This is the backbone of a scrubber's squeegee. It holds two rubber blades to the floor, and a suction neck draws off the water between them.

- Datum: the neck's axis, and the floor.
- The hitch plate lies on top, 51 mm up, held by M8 knobs 110 mm to each side and 4 mm ahead.
- The neck's spigot is 33.9 mm in diameter and 9 mm long, with a 30 mm bore.
- Support wheel brackets stand on top 283 mm to each side, 27.5 mm ahead. Each is held by two M5 screws on the bar's middle line, 270 and 296 mm to the side. M6 screws carry guide rollers at 343 mm, 41 mm ahead.
- Straps clamp the blades at 60, 186 and 312 mm to each side, measured along the curved front face, 32 mm up. Their screws stand square to that face. M4 screws run from the front into 6 mm studs on the rear strap.
- Water must gather at the neck as the machine drives forward.
- A snagged guide roller may take 700 N, straight back.
- 300 a year, always wet.

Water gathers in the middle if the ends lead, so the beam is curved in plan: 1,450 mm radius in front and 1,490 mm behind. This gives a bar 40 mm wide and 716 mm long.

A curved bar with a channel beneath suits sand casting in A356, whose pattern is affordable at 300 a year. The top, blade faces and neck seat are milled, because they must seal or locate.

The channel leads air and water to the neck. It has 7 mm walls, an 11 mm roof for the tapped holes, and 2 degrees of draft. It stops 30 mm before each end, which leaves solid metal for the guide rollers' M6 threads.

The neck sits in a 34 mm bore, 10 mm deep, over a 30 mm throat. Blade holes are 4.5 mm in front and 9 mm behind, where they clear the studs.

A snag bends the beam at the knobs by 700 × 233 = 163 N m, or about 26 MPa.

CAD program (CadQuery, mm):

```python
"""Beam. x runs across, y to the rear and z up; the neck's axis stands at x = 0, y = 416, and the floor lies at z = 15."""

import math
import cadquery as cq

SIDES = (-1, 1)


def tan(a):
    return math.tan(math.radians(a))


CLEAR = {3: 3.4, 4: 4.5, 5: 5.5, 6: 6.6, 8: 9, 10: 11}
EDGE_BREAK = 0.4
BEAM_TOP = 66

BEAM_FRONT, BEAM_REAR, FRONT_ARC, BEAM_HALF, BEAM_LOW = 396, 436, 1450, 358, 38
REAR_ARC = FRONT_ARC + BEAM_REAR - BEAM_FRONT
BEAM_WALL = 7
BEAM_ROOF = 11
BLADE_SCREW_Z = 47
BLADE_SCREWS = (-312, -186, -60, 60, 186, 312)
STUD_WAY = 9
KNOB_X = 110
CASTOR_X = 283
GUIDE_ROLLER_X = 343
NECK_BORE = 34
THROAT = 30


def arc_y(x, crown, radius):
    return crown - radius + math.sqrt(radius ** 2 - x ** 2)


def beam_middle(x):
    return x, (arc_y(x, BEAM_FRONT, FRONT_ARC) + arc_y(x, BEAM_REAR, REAR_ARC)) / 2


def beam_plan(workplane, inset=0, end_inset=0):
    """Draws the beam's outline on a workplane, with its sides and ends moved in."""
    half = BEAM_HALF - end_inset
    front, rear = (
        [(x, arc_y(x, crown + s * inset, radius + s * inset)) for x in (-half, 0, half)]
        for crown, radius, s in ((BEAM_FRONT, FRONT_ARC, 1), (BEAM_REAR, REAR_ARC, -1))
    )
    return (
        workplane.moveTo(*front[0])
        .threePointArc(front[1], front[2])
        .lineTo(*rear[2])
        .threePointArc(rear[1], rear[0])
        .close()
    )


def blade_spot(x, rear):
    """A point on a blade face, and the way out there. x runs along the front face."""
    crown, radius, s = (BEAM_REAR, REAR_ARC, 1) if rear else (BEAM_FRONT, FRONT_ARC, -1)
    way = cq.Vector(math.sin(x / FRONT_ARC), math.cos(x / FRONT_ARC), 0)
    return cq.Vector(0, crown - radius, BLADE_SCREW_Z) + way * radius, way * s


BEAM_DRAFT, TAB_SCREWS = 2, [s * CASTOR_X + k * 13 for s in SIDES for k in SIDES]


def beam_channel(below=0):
    depth = BEAM_TOP - BEAM_ROOF - BEAM_LOW
    low, high = -below * tan(BEAM_DRAFT), depth * tan(BEAM_DRAFT)
    mouth = beam_plan(cq.Workplane("XY", origin=(0, 0, BEAM_LOW - below)), BEAM_WALL + low, 30 + low)
    return (
        beam_plan(mouth.workplane(offset=depth + below), BEAM_WALL + high, 30 + high)
        .loft(ruled=True)
        .faces(">Z")
        .edges()
        .fillet(3)
    )


beam = (
    beam_plan(cq.Workplane("XY", origin=(0, 0, BEAM_LOW)))
    .extrude(BEAM_TOP - BEAM_LOW)
    .faces(">Z")
    .edges()
    .chamfer(EDGE_BREAK)
    .cut(beam_channel(below=1))
)

roof = BEAM_TOP - BEAM_ROOF - 3
for d, depth in ((NECK_BORE, BEAM_ROOF - 1), (THROAT, BEAM_TOP - roof)):
    beam = (
        beam.faces(">Z")
        .workplane(origin=(0, 0, BEAM_TOP))
        .moveTo(*beam_middle(0))
        .circle(d / 2)
        .cutBlind(-depth)
    )
for d, spots in (
    (8, [s * KNOB_X for s in SIDES]),
    (5, TAB_SCREWS),
    (6, [s * GUIDE_ROLLER_X for s in SIDES]),
):
    beam = (
        beam.faces(">Z")
        .workplane(origin=(0, 0, BEAM_TOP))
        .pushPoints([beam_middle(x) for x in spots])
        .hole(d)
    )

for d, rear in ((CLEAR[4], False), (STUD_WAY, True)):
    for x in BLADE_SCREWS:
        point, way = blade_spot(x, rear)
        bit = (
            cq.Workplane(cq.Plane(origin=point, normal=way))
            .workplane(offset=2)
            .circle(d / 2)
            .extrude(-(BEAM_WALL + 3))
        )
        beam = beam.cut(bit)

result = beam
```
